- Holds eight battery packs low in a tube of 140 bore, as two end-to-end banks of four. 40 a year.
- Each pack: 270 long, 20 wide, 58 high, 0.64 kg. They stand on edge and lift out upward.
- Datum: hull axis and the middle of the battery bay, mm.
- End discs face the cradle at ±275.5 along the hull. Each takes two M4 screws at ±52 sideways, 14 below the axis. On the disc at −275.5, four M4 cap heads, 7 across and 4 high, also stand toward the cradle, at ±40 sideways, 40 above and 40 below the axis.
- Foam pads fill 3.5 at each end and above the packs.
- Three flat decks close the top at 11.5 above the axis, by M3 screws at ±55 sideways. Along the hull: −216.5, ±60, 173.5 and 243.5.
- Dry air. The vehicle may be carried on end, so the packs then push on one end.

Five kilograms of packs need a stiff but light trough, so I fold one from 2 mm 5052 sheet, which bends without cracking at 2 mm inside radius.

The trough is 81.2 wide inside for four packs at 20.2 pitch. Its floor is 50 below the axis. With rounded corners it reaches radius 65.6, leaving 4.4 to the tube, so the packs sit nearly as low as they can.

The walls rise to 11.5 and turn outward into brims. These stiffen the long edges and carry ten clinch nuts for the decks.

Tabs on the walls, 32 high, turn outward at both ends and take the M4 screws. The weight thus hangs from the deep walls. Separate tabs on the floor, 64 wide, turn up as end stops: hung on end, the packs push on these through the foam.

Four openings of 60 × 66 in the floor let fingers push the packs up.

CAD program (CadQuery, mm):

```python
"""Battery cradle.

X runs forward along the hull, with the middle of the battery bay at X = 1346.5. The hull's axis is at Y = Z = 0, and Z is up.
"""

import cadquery as cq

SPIGOT_L = 32
MID_FORE_X = 1029
CLEAR = {2: 2.4, 3: 3.4, 4: 4.5, 5: 5.5}  # clearance holes
DISC_T = 10
TAB_W, TAB_HOLES, TAB_HOLE_Z, TAB_EDGE = 120, 104, -14, 8
WALL_TAB_H, END_STOP_W = 32, 64  # the cradle hangs by tabs on its walls; those on its floor only stop the packs
SHEET_T, SHEET_R = 2, 2
TRAY_RELIEF = 7
PACK_L = 270
PACK_H = 58
FINGER_HOLE, FINGER_PITCH = (60, 66), 130  # in the cradle's floor, to push the packs up
FOAM_GAP = 3.5
CRADLE_X = MID_FORE_X + SPIGOT_L + DISC_T + SHEET_T + FOAM_GAP + PACK_L
CRADLE = (CRADLE_X - PACK_L - FOAM_GAP - SHEET_T, CRADLE_X + PACK_L + FOAM_GAP + SHEET_T)
CRADLE_FLOOR, CRADLE_HALF, CRADLE_BRIM, DECK_SCREW_Y = -50, 40.6, 61, 55
DECK_Z = CRADLE_FLOOR + PACK_H + FOAM_GAP
CLAMP_X = 1130
CHARGER_X = 1555
BAR_SCREWS = (-35, 35)
DECKS = {"Pack clamp": (CLAMP_X, 30, (0,)), "Board deck": (CRADLE_X, 180, (-60, 60)), "Charger deck": (CHARGER_X, 116, BAR_SCREWS)}  # station, length, screws
CLINCH_D = 4.2
BEND_R = SHEET_R + SHEET_T  # outside bend radius


def make_channel(half_length):
    """The cradle's floor, walls and brims, bent from one sheet."""
    outside, under_brim = CRADLE_HALF + SHEET_T, DECK_Z - SHEET_T
    return (
        cq.Workplane("YZ", origin=(CRADLE_X, 0, 0))
        .moveTo(0, CRADLE_FLOOR - SHEET_T)
        .lineTo(outside - BEND_R, CRADLE_FLOOR - SHEET_T)
        .tangentArcPoint((BEND_R, BEND_R))
        .lineTo(outside, under_brim - SHEET_R)
        .tangentArcPoint((SHEET_R, SHEET_R))
        .lineTo(CRADLE_BRIM, under_brim)
        .lineTo(CRADLE_BRIM, DECK_Z)
        .lineTo(CRADLE_HALF + BEND_R, DECK_Z)
        .tangentArcPoint((-BEND_R, -BEND_R))
        .lineTo(CRADLE_HALF, CRADLE_FLOOR + SHEET_R)
        .tangentArcPoint((-SHEET_R, -SHEET_R))
        .lineTo(0, CRADLE_FLOOR)
        .close()
        .extrude(half_length, both=True)
        .mirror("XZ", union=True)
    )


def tabbed_strip(plane, z, level, tab_end, width):
    """A strip along the cradle with a tab turned over at each end; level is the middle of the sheet."""
    end = (CRADLE[1] - CRADLE[0]) / 2
    outer, inner = level - SHEET_T / 2, level + SHEET_T / 2
    return (
        cq.Workplane(plane, origin=(CRADLE_X, 0, z))
        .moveTo(0, outer)
        .lineTo(end - BEND_R, outer)
        .tangentArcPoint((BEND_R, BEND_R))
        .lineTo(end, tab_end)
        .lineTo(end - SHEET_T, tab_end)
        .lineTo(end - SHEET_T, inner + SHEET_R)
        .tangentArcPoint((-SHEET_R, -SHEET_R))
        .lineTo(0, inner)
        .close()
        .extrude(width / 2, both=True)
        .mirror("YZ", (CRADLE_X, 0, 0), union=True)
    )


DECK_SEATS = [(x + along, side * DECK_SCREW_Y) for x, _, screws in DECKS.values() for along in screws for side in (-1, 1)]

wall, floor = CRADLE_HALF + SHEET_T / 2, CRADLE_FLOOR - SHEET_T / 2
aft, fore = CRADLE

end_stops = tabbed_strip("XZ", 0, floor, TAB_HOLE_Z + TAB_EDGE, END_STOP_W)
wall_tabs = tabbed_strip("XY", TAB_HOLE_Z, wall, TAB_W / 2, WALL_TAB_H)

tab_holes = (
    cq.Workplane("YZ", origin=(aft, 0, TAB_HOLE_Z))
    .pushPoints([(-TAB_HOLES / 2, 0), (TAB_HOLES / 2, 0)])
    .circle(CLEAR[4] / 2)
    .extrude(fore - aft)
)
deck_holes = (
    cq.Workplane("XY", origin=(0, 0, DECK_Z))
    .pushPoints(DECK_SEATS)
    .circle(CLINCH_D / 2)
    .extrude(-SHEET_T)
)
finger_holes = (
    cq.Workplane("XY", origin=(CRADLE_X, 0, CRADLE_FLOOR))
    .rarray(FINGER_PITCH, 1, 4, 1)
    .rect(*FINGER_HOLE)
    .extrude(-SHEET_T)
    .edges("|Z")
    .fillet(8)
)

cradle = (
    make_channel((fore - aft) / 2 - TRAY_RELIEF)
    .union(end_stops)
    .union(wall_tabs)
    .union(wall_tabs.mirror("XZ"))
    .cut(tab_holes)
    .cut(deck_holes)
    .cut(finger_holes)
)

result = cradle
```
